- See-through lid over the face of an indoor wall-board meter. It opens at least 80° for wiping and is pressed shut by hand.
- Datum: middle of the face; z from the meter's back.
- Pivots: pins 2.6 mm thick stand 1.3 mm out from the sides at x ±70, y -19, z 69. The lid must snap over them.
- Rim under the lid: 140 wide, top edge y 20.9, front z 72.3, lower edge rounded about the pivots to a radius of 3.3 mm. The step behind the lid lies at z 67. Beyond x ±70 it is cut away round each pin to a radius of 3.8 mm, open toward the lower edge, so that ears can reach behind it.
- Detents: at x ±11.5, 6 wide, crest at y 21.8, z 70.75 to 71.05, ramps of 45°.
- Four 8 mm keys at y -11, x 18.4, 28.8, 39.2 and 49.6, tops at z 74.8. They sink 0.45 mm and must work with the lid shut.
- The cover plate's window is 46 high.
- 50,000 a year, -10 to +45 °C.

Clear PC suits a lid that must be seen through and bent at every opening; acrylic risks cracking at the catches. It is moulded in a polished tool, with slides for the pivot holes and slits.

The plate is 1.5 mm thick with its front at z 74, so the keys stand 0.8 mm proud, and 0.35 mm when pressed. Their holes are 9.4 mm.

Two lengths of the upper skirt are slit free as catches, 1.2 mm thick and rooted at x ±24. The near edge of each detent lies 9.5 mm from the root, and the bite is 0.5 mm: 1.5 x 1.2 x 0.5 / 9.5² = 1.0 % strain.

The ears have 2.8 mm holes and round ends about the pivot. The lid is bowed by hand to spread them over the pins. There is no skirt along the lower edge, which lets the lid swing past 90°. Small ribs at the top corners give the fingers grip.

The part in CadQuery (millimetres):

```python
"""Front cover."""

import cadquery as cq

WIDTH = 144
DEPTH = 74
PLAY = 0.2
RIB_DRAFT = 0.5
STEP = 67
NOSE = 45
RIM_W = 140
RIM_TOP = 20.9
CONTROLS_X = 34
KEY_PITCH = 10.4
KEYS = [(CONTROLS_X + (i - 1.5) * KEY_PITCH, -11) for i in range(4)]
COVER_T, COVER_W, KEY_HOLE = 1.5, 143.4, 9.4
PIVOT = (-19, 69)
PIVOT_D = 2.6
GRIP_X, RELIEF_W, SKIRT_T = (-58, -55, 55, 58), 58, 1.2
CATCH_X = (9, 24)
CATCH_TOP = 70.2
CATCH_SLIT = 1.2


def strip(width, ys, start, end):
    """A drafted pad that runs from one y to another."""
    return (
        cq.Workplane("XY", origin=(0, sum(ys) / 2, start))
        .rect(width, abs(ys[1] - ys[0]))
        .extrude(end - start, taper=RIB_DRAFT)
    )


back, rear = DEPTH - COVER_T, STEP + PLAY
cover = strip(COVER_W, (-NOSE / 2, NOSE / 2), PIVOT[1] - 4, DEPTH)
cover = cover.edges().filter(lambda e: e.Center().z > rear and e.Center().y > -1).fillet(1)
cover = cover.cut(strip(RIM_W + 2 * PLAY, (-NOSE, RIM_TOP + PLAY), PIVOT[1] - 4, back))

# skirt and round ears
outline = (
    cq.Sketch()
    .push([(0, rear - DEPTH / 2)])
    .rect(2 * NOSE, DEPTH)
    .push([(PIVOT[0] - NOSE / 2, PIVOT[1] - NOSE / 2)])
    .rect(NOSE, NOSE)
    .push([PIVOT])
    .circle(back - PIVOT[1], mode="s")
    .circle(PIVOT_D / 2 + 0.1)
)
cover = cover.cut(cq.Workplane("YZ").placeSketch(outline).extrude(WIDTH, both=True))

keys = cq.Workplane("XY", origin=(0, 0, back)).pushPoints(KEYS).circle(KEY_HOLE / 2).extrude(COVER_T)
cover = cover.cut(keys).faces(">Z").edges("%CIRCLE").chamfer(0.25)
cover = cover.cut(strip(RELIEF_W, (0, NOSE / 2 - SKIRT_T), rear, back))

# two lengths of the skirt are slit free, and spring over the detents
tip, root = CATCH_X
slits = (
    cq.Workplane("XY", origin=(0, 0, rear))
    .pushPoints([(side * (tip - CATCH_SLIT / 2), NOSE / 2) for side in (-1, 1)])
    .rect(CATCH_SLIT, 3)
    .extrude(back - rear)
)
windows = (
    cq.Workplane("XZ")
    .pushPoints([(side * (tip - CATCH_SLIT + root) / 2, (CATCH_TOP + back) / 2) for side in (-1, 1)])
    .rect(root - tip + CATCH_SLIT, back - CATCH_TOP)
    .extrude(-NOSE)
    .edges("|Y")
    .fillet(0.8)
)
cover = cover.cut(slits).cut(windows)

# grip ribs
ribs = (
    cq.Workplane("XY", origin=(0, 0, rear))
    .pushPoints([(x, NOSE / 2 - 0.1) for x in GRIP_X])
    .rect(1, 0.8)
    .extrude(DEPTH - 1 - rear, taper=RIB_DRAFT)
)
result = cover.union(ribs)
```
